Work spindle of a hand-turned dividing head. Distances run back from the nose end, in mm.

- Chuck backplate: thread 1 1/2 inch x 8 over 0 to 15, register 38.1 bore at 20 to 25, shoulder at 25.
- Centres: Morse taper 2 from the nose, knocked out from behind.
- Index plate: bore 48, at 26 to 34, three M4 screws on radius 29.5.
- Seal rim: bore 66.4, at 35 to 41.5.
- Taper roller bearing: bore 35, at 43 to 61.
- Worm wheel: bore 32, at 61 to 81, key 5 x 5 x 16 centred at 70.5. Lock nut M30 x 1.5, at 81 to 90.
- Lock collar and plain bearing: bore 28, between 95 and 124.
- Thrust bearing: bore 25, at 124 to 128. Nut M25 x 1.5, at 128 to 138.
- Load: 1,000 N sideways, 82 mm ahead of the nose, and 20 N m.
- 1,500 a year.

The diameters fall step by step from the flange to the tail, so bearing, wheel and nuts all go on from behind. The spindle is turned from 42CrMo4, its keyway milled, then hardened and ground on the seats.

The bending moment is 134 N m at the front bearing and about 76 N m at the 28 mm relief behind the wheel seat. With the 18 mm bore, that section's modulus is 1,790 mm3, so the stress is 42 MPa, low for this steel.

The flange is 66 mm across and 7 mm thick. It carries the index plate and leaves a 0.2 mm gap in the seal rim. The bearing seat has 0.02 mm interference, and the journal 0.015 mm play in its 28 mm bore. Reliefs by the wheel seat and the tail thread give wheel and tool a run-out.

The nose thread's crest is ground to 38.0 mm, so the backplate's 38.1 mm register passes over it. The 18 mm bore behind the taper lets a bar reach the centre.

The part in FreeCAD (millimetres):

```python
"""Spindle, along z. The nose end is at z = 72, so a place d mm back from it is at z = 72 - d.

Names that end in _Y hold places along z.
"""

import FreeCAD as App
import Part
from FreeCAD import Vector

SNUG = 0.02
TIGHT = 0.02
CLOSE = 0.015  # play of a ground journal in a honed bore
EDGE = 0.5
TAIL, TAIL_D, BORE_D = -69, 25, 18
JOURNAL_D, JOURNAL_Y = 28, (-51.5, -18)
WHEEL_NUT_D = 30
WHEEL_BORE, KEY_W, KEY_L, KEY_Y, KEY_DEPTH = 32, 5, 16, 1.5, 3  # key DIN 6885
WHEEL_SEAT_D = WHEEL_BORE + 0.01  # k5, so that the wheel runs true
BEARING_BORE = 35
BEARING_W = 18
BEARING_Y = 11
COLLAR_D, FLANGE_D, FLANGE_Y = 44, 66, 31
NOSE_SEAT, NOSE_PILOT_L, NOSE_NECK_D, NOSE_EDGE = 47, 5, 34, 2
TAIL_RELIEF, WHEEL_RELIEF = (-59, -56.5), (-10.5, -8)
NOSE_D = 38.1
NOSE_Y = (57, 72)
NOSE_CREST_D = 38  # ground to class 2A, so that the backplate's register passes over it
MORSE_D, MORSE_TAPER, MORSE_L = 17.78, 0.05, 67  # Morse taper 2
DIAL_Y = 38
DIAL_BORE = 48
DIAL_SCREWS_R = 29.5


def rounds(start, *steps):
    """Cylinders along z, end to end; each step is (diameter, where it ends)."""
    cylinders = []
    for d, end in steps:
        cylinders.append(Part.makeCylinder(d / 2, end - start, Vector(0, 0, start)))
        start = end
    return cylinders[0].multiFuse(cylinders[1:]).removeSplitter()


def rims(piece, *places):
    """The circular edges at each (diameter, z)."""
    return [e for e in piece.Edges if isinstance(e.Curve, Part.Circle) for d, z in places
            if abs(2 * e.Curve.Radius - d) < 0.15 and abs(e.Curve.Center.z - z) < 0.01]


spindle = rounds(TAIL, (TAIL_D, TAIL_RELIEF[0]), (TAIL_D - 2, TAIL_RELIEF[1]), (TAIL_D, JOURNAL_Y[0]),
                 (JOURNAL_D - CLOSE, JOURNAL_Y[1]), (WHEEL_NUT_D, WHEEL_RELIEF[0]), (WHEEL_NUT_D - 2, WHEEL_RELIEF[1]),
                 (WHEEL_SEAT_D, BEARING_Y + EDGE), (BEARING_BORE + TIGHT, BEARING_Y + BEARING_W), (COLLAR_D, FLANGE_Y),
                 (FLANGE_D, DIAL_Y), (DIAL_BORE - SNUG, NOSE_SEAT), (NOSE_D - SNUG, NOSE_SEAT + NOSE_PILOT_L),
                 (NOSE_NECK_D, NOSE_Y[0]), (NOSE_CREST_D, NOSE_Y[1]))
spindle = spindle.makeChamfer(NOSE_EDGE, rims(spindle, (NOSE_CREST_D, NOSE_Y[1])))
spindle = spindle.makeChamfer(1, rims(spindle, (TAIL_D, TAIL), (WHEEL_NUT_D, JOURNAL_Y[1])))
spindle = spindle.makeChamfer(EDGE, rims(
    spindle, (JOURNAL_D, JOURNAL_Y[0]), (WHEEL_BORE, WHEEL_RELIEF[1]), (BEARING_BORE, BEARING_Y + EDGE),
    (FLANGE_D, FLANGE_Y), (FLANGE_D, DIAL_Y), (DIAL_BORE, NOSE_SEAT)))

bore_end = NOSE_Y[1] - MORSE_L
spindle = spindle.cut(Part.makeCylinder(BORE_D / 2, bore_end - TAIL, Vector(0, 0, TAIL)))
spindle = spindle.makeChamfer(1, rims(spindle, (BORE_D, TAIL)))
spindle = spindle.cut(Part.makeCone((MORSE_D - MORSE_TAPER * MORSE_L) / 2, MORSE_D / 2, MORSE_L,
                                    Vector(0, 0, bore_end)))

x, r = WHEEL_BORE / 2 - KEY_DEPTH, KEY_W / 2
low, high = KEY_Y - KEY_L / 2 + r, KEY_Y + KEY_L / 2 - r
keyway = Part.Wire([
    Part.LineSegment(Vector(x, r, low), Vector(x, r, high)).toShape(),
    Part.Arc(Vector(x, r, high), Vector(x, 0, high + r), Vector(x, -r, high)).toShape(),
    Part.LineSegment(Vector(x, -r, high), Vector(x, -r, low)).toShape(),
    Part.Arc(Vector(x, -r, low), Vector(x, 0, low - r), Vector(x, r, low)).toShape(),
])
spindle = spindle.cut(Part.Face(keyway).extrude(Vector(KEY_W, 0, 0)))

screw = Part.makeCylinder(4 / 2, DIAL_Y - FLANGE_Y, Vector(DIAL_SCREWS_R, 0, FLANGE_Y))
for angle in (0, 120, 240):
    spindle = spindle.cut(screw.rotated(Vector(0, 0, 0), Vector(0, 0, 1), angle))

result = spindle
Part.show(result)
```
